On a motor's terminal board, small removable bridges join pairs of brass M6 studs, and the user resets them to change between delta and star. The studs stand 24 mm apart both across and along the board, so one pattern must serve both ways; each bridge lies on a nut 10 mm across flats under a 12 mm washer, is clamped with 3 Nm and carries 9.3 A without pause, with up to 400 V to the next pair 24 mm away. In star two bridges share the middle stud, where 3.8 mm of its length is left for them; with three in each motor, 9,000 a year are needed.

A flat strip with two holes does the job, and at 9,000 a year it is pierced and blanked from sheet in one stroke. Brass conducts well enough, does not rust, and is the same metal as the studs, so the contact does not corrode between unlike metals.

The holes are 24 mm apart and 6.6 mm wide, which lets the link drop over both studs. The strip is 12 mm wide with round ends, to match the washer. That leaves 12 mm of air to a link on the next pair.

The thickness is 1 mm. Two links on the middle stud then take 2 mm of the 3.8 mm available; at 2 mm each they would not fit.

The narrowest section, beside a hole, is 5.4 x 1 mm. It carries 9.3 / 5.4 = 1.7 A/mm2, so the link stays cool.

The part in CadQuery (millimetres):

```python
"""Link."""

import cadquery as cq

THREADS = {5: (0.8, 5.5, 8), 6: (1, 6.6, 10), 8: (1.25, 9, 13), 12: (1.75, 13.5, 18), 16: (2, 17.5, 24)}
STUD_PITCH = 24
LINK = (12, 1)
LINK_HOLES = [(-STUD_PITCH / 2, 0), (STUD_PITCH / 2, 0)]

result = (
    cq.Workplane("XY")
    .slot2D(STUD_PITCH + LINK[0], LINK[0])
    .pushPoints(LINK_HOLES)
    .circle(THREADS[6][1] / 2)
    .extrude(LINK[1])
)
```
